We need the rear half of a vacuum dock's tower, 100,000 a year. Measure heights from the floor, depths rearward from the seam with the front half, widths from the centre plane.

- Front half: 240 wide at the seam, wall 2.5. A tongue 2.5 deep stands out from the inner half of its wall, from height 43 to 248. Its bosses for 2.9 mm screws end 32 ahead of the seam, at ±106 and heights 78, 160 and 243.5. Two more, at ±13 and height 47, clamp a lug of the foot whose rear face is also 32 ahead.
- Foot: a wall 218 wide, reaching 35 deep, corner radius 28, top at 36.8. Cord is wound round it up to height 32.
- Bag chamber: flange reaches 40.8 deep. Under the lid's tab it is cut back to the chamber's rear wall, 39 deep, which runs from the lid down past height 243.
- Lid: top at 255, with a 30 wide lifting tab at the rear.
- Exhaust foam: 52 x 55, inside the rear wall, 19 to 71 right of centre seen from behind, height 35 to 90.

There are 230 V parts inside, out of reach of fingers. People lift the 2.5 kg dock by the tower.

Mains parts behind the wall call for flame-retardant ABS, and the volume for injection moulding. I draw the shell rearward, so its flanks lean 1 degree from the seam to the back, 44 mm deep. The wall is 2.5 mm, like the front half's.

A recess 2.8 mm deep takes the front half's tongue and keeps the seam in line. The screws must reach 76 mm in from the rear face, so eight tapered tubes lead them there, each with a 2 mm seat at its end. The two lowest also tie the tower to the foot when someone lifts it.

Over the exhaust foam I cut eight slots of 43 x 3.4 mm. That gives about 1,150 mm² for air, and no finger passes. A shelf at the bottom closes the space round the foot with 0.7 mm of play and forms the roof of the cord's groove. At the top, a notch 31 mm wide and 12 deep lets a finger under the lid's tab. The bag chamber's rear wall stops the finger there: it leaves a gap of about 2.5 mm to the shell, too narrow to reach the mains parts below.

CAD program (CadQuery, mm):

```python
"""Rear shell. x runs rearward, with the seam at x = 252; y = 0 is the centre plane and z = 0 the floor."""

from math import hypot
import cadquery as cq

WALL = 2.0
RIB = 1.4
DEEP = 0.6
CORNER = WALL / 2
CLEAR = 3.2
HEAD_ROOM = 6.2
SIDES = (-1, 1)  # left, right
TOWER_X, TOWER_SEAM, TOWER_Y, TOWER_R, TOWER_Z, SHELL = (196, 296), 252, 120, (38, 36), (40, 255), 2.5
GROOVE_Z = (7, 32)
SPOOL_X = (200, 287)
SPOOL_Y = 109
SHELL_SCREWS, SHELL_BOSS_X = [(s * 106, z) for z in (78, 160, 243.5) for s in SIDES], 220
BASE_SCREWS = [(s * 13, 47) for s in SIDES]
LID_TAB = 30
EXHAUST_Y = (19, 71)
EXHAUST_Z = (35, 90)

rear = TOWER_X[1]


def tower(x0, z0, z1, inset=0):
    """The rear of the tower from x0 on, its sides leaning in by 0.8 between the seam and the rear."""
    lean = 0.8 / (rear - TOWER_SEAM)
    x1 = rear - inset
    y0, y1 = [TOWER_Y - (x - TOWER_SEAM) * lean - inset * hypot(1, lean) for x in (x0, x1)]
    return (
        cq.Workplane("XY", origin=(0, 0, z0))
        .polyline([(x0, -y0), (x1, -y1), (x1, y1), (x0, y0)])
        .close()
        .extrude(z1 - z0)
        .edges("|Z")
        .edges(">X")
        .fillet(TOWER_R[1] - inset)
    )


# the tower's wall with its bevelled top edge
shell = (
    tower(TOWER_SEAM, GROOVE_Z[1], TOWER_Z[1])
    .faces(">Z")
    .edges("not <X")
    .chamfer(1)
    .cut(tower(TOWER_SEAM, GROOVE_Z[1], TOWER_Z[1], SHELL))
)

# the lap along the seam
lap = tower(TOWER_SEAM, TOWER_Z[0] + 2.7, TOWER_Z[1] - 6.7, SHELL / 2).intersect(
    cq.Workplane("XY", origin=(TOWER_SEAM, 0, 0)).box(2.8, 300, 300, centered=(False, True, False))
)
shell = shell.cut(lap)

# a shelf that closes the gap round the foot, screw tubes, exhaust slots and a finger notch under the lid's tab
spool = (
    cq.Workplane("XY", origin=(sum(SPOOL_X) / 2, 0, 0))
    .rect(SPOOL_X[1] - SPOOL_X[0] + 2 * 0.7, 2 * (SPOOL_Y + 0.7))
    .extrude(50)
    .edges("|Z")
    .fillet(28 + 0.7)
)
shelf = (
    cq.Workplane("XZ")
    .polyline([(x, GROOVE_Z[1] + z) for x, z in ((TOWER_SEAM + 0.5, 0.9), (rear, 0.4), (rear, 2.7), (TOWER_SEAM + 0.5, 2.2))])
    .close()
    .extrude(150, both=True)
    .intersect(tower(TOWER_SEAM, 0, 50, 1))
    .cut(spool)
)


def meets_wall(edge):
    """Whether the edge runs along the wall on top of the shelf."""
    centre = edge.Center()
    on_top = GROOVE_Z[1] + 2 < centre.z < GROOVE_Z[1] + 3
    return on_top and (abs(centre.y) > TOWER_Y - 5 or edge.BoundingBox().xmax > rear - 5)


shell = shell.union(shelf).edges().filter(meets_wall).fillet(CORNER)

screws = SHELL_SCREWS + BASE_SCREWS
tubes = (
    cq.Workplane("YZ", origin=(SHELL_BOSS_X, 0, 0))
    .pushPoints(screws)
    .circle(HEAD_ROOM / 2 + RIB)
    .extrude(rear - SHELL_BOSS_X, taper=-DEEP)
    .intersect(tower(TOWER_X[0], 0, 300, 1))
)
head_holes = (
    cq.Workplane("YZ", origin=(SHELL_BOSS_X + WALL, 0, 0))
    .pushPoints(screws)
    .circle(HEAD_ROOM / 2)
    .extrude(rear - SHELL_BOSS_X - WALL, taper=-DEEP)
)
screw_holes = (
    cq.Workplane("YZ", origin=(SHELL_BOSS_X, 0, 0))
    .pushPoints(screws)
    .circle(CLEAR / 2)
    .extrude(WALL)
)
shell = shell.union(tubes).cut(head_holes).cut(screw_holes)

slots = (
    cq.Workplane("YZ", origin=(rear - SHELL - 1, 0, 0))
    .pushPoints([(sum(EXHAUST_Y) / 2, z) for z in range(EXHAUST_Z[0] + 6, EXHAUST_Z[1] - 5, 6)])
    .slot2D(EXHAUST_Y[1] - EXHAUST_Y[0] - 9, 3.4)
    .extrude(SHELL + 1)
)
notch = (
    cq.Workplane("YZ", origin=(rear - SHELL - 1, 0, TOWER_Z[1]))
    .rect(LID_TAB + 1, 24)
    .extrude(SHELL + 1)
    .edges("|X")
    .fillet(3)
)
result = shell.cut(slots).cut(notch)
```
